A ring in each face of an air piston softens its landing on a flat cap. Heights run from the floor of the piston's recess.
- Recess: 38 mm across and 4.5 mm deep, with an undercut of 39.6 mm in its lowest 1.5 mm. The ring must hold there without glue or screws.
- A nut or rod, 20.8 mm across at most, stands in the middle.
- The stroke ends with the cap at 6.5 mm. The cap is flat from 24 to 43 mm diameter.
- Each landing brings 1 J while air pushes with 1,963 N. Piston and cap must not touch.
- When air is let in, it must reach the piston's whole face at once.
- Temperature -20 to +80 °C, in slightly oily air.
- 6,000 a year.

There are 2 mm in which to stop 1 J against the air's push. I mould the ring in polyurethane of 55 Shore D; 6,000 a year justifies a small mould. My estimate is 1.1 mm of squeeze at about 7.2 kN, and 1.7 mm at 80 °C, both still to be tested.

Two beads share the work. The outer one is 6.5 mm high with a round crown, and touches first. The inner one is flat and 6.3 mm high, and backs it up. Between them the base is 3.2 mm thick, which gives the beads room to bulge.

A barb of 39.3 mm round the foot snaps into the undercut. The 24.4 mm bore clears the nut. Four notches, 3 mm wide, cut both beads down to the piston's rim, so air gets under a seated piston.

The beads have 3° of draft, and the mould parts along the top of the barb.

The model, in CadQuery:

```python
"""Cushion ring. Its base lies on z = 0; the barb round the base snaps into the piston's undercut."""

import math
import cadquery as cq

LEAD_IN = 0.5
RECESS_D, RECESS_DEPTH, UNDERCUT_D, UNDERCUT_WIDTH = 38, 4.5, 39.6, 1.5
CUSHION_BORE, CUSHION_BASE, CUSHION_PLAY = 24.4, 3.2, 0.15
TALL_BEAD, TALL_BEAD_WIDTH, TALL_BEAD_CROWN = 6.5, 3, 0.4
LOW_BEAD, LOW_BEAD_WIDTH, BEAD_DRAFT = 6.3, 2.5, 3
CUSHION_NOTCHES, CUSHION_NOTCH_WIDTH = 4, 3  # let air under the seated piston


def tan(degrees):
    return math.tan(math.radians(degrees))


barb_r, barb_top = UNDERCUT_D / 2 - CUSHION_PLAY, UNDERCUT_WIDTH - CUSHION_PLAY
outer_r, inner_r = RECESS_D / 2 - CUSHION_PLAY, CUSHION_BORE / 2
lean = tan(BEAD_DRAFT)
crown_start = TALL_BEAD - TALL_BEAD_CROWN
crown_out, crown_in = outer_r - lean * (crown_start - barb_top), outer_r - TALL_BEAD_WIDTH + lean * (crown_start - CUSHION_BASE)
ring = (
    cq.Workplane("XZ")
    .polyline([
        (crown_in, crown_start), (outer_r - TALL_BEAD_WIDTH, CUSHION_BASE), (inner_r + LOW_BEAD_WIDTH, CUSHION_BASE),
        (inner_r + LOW_BEAD_WIDTH - lean * (LOW_BEAD - CUSHION_BASE), LOW_BEAD), (inner_r + lean * LOW_BEAD, LOW_BEAD), (inner_r, 0),
        (outer_r, 0), (barb_r, barb_top - LEAD_IN), (barb_r, barb_top), (outer_r, barb_top), (crown_out, crown_start)])
    .threePointArc(((crown_out + crown_in) / 2, TALL_BEAD), (crown_in, crown_start))
    .close()
    .revolve(360, (0, 0, 0), (0, 1, 0))
)
notches = (
    cq.Workplane("XY", origin=(0, 0, RECESS_DEPTH))
    .polarArray((outer_r + inner_r) / 2, 0, 360, CUSHION_NOTCHES)
    .rect(RECESS_D - CUSHION_BORE, CUSHION_NOTCH_WIDTH)
    .extrude(TALL_BEAD)
)

result = ring.cut(notches)
```
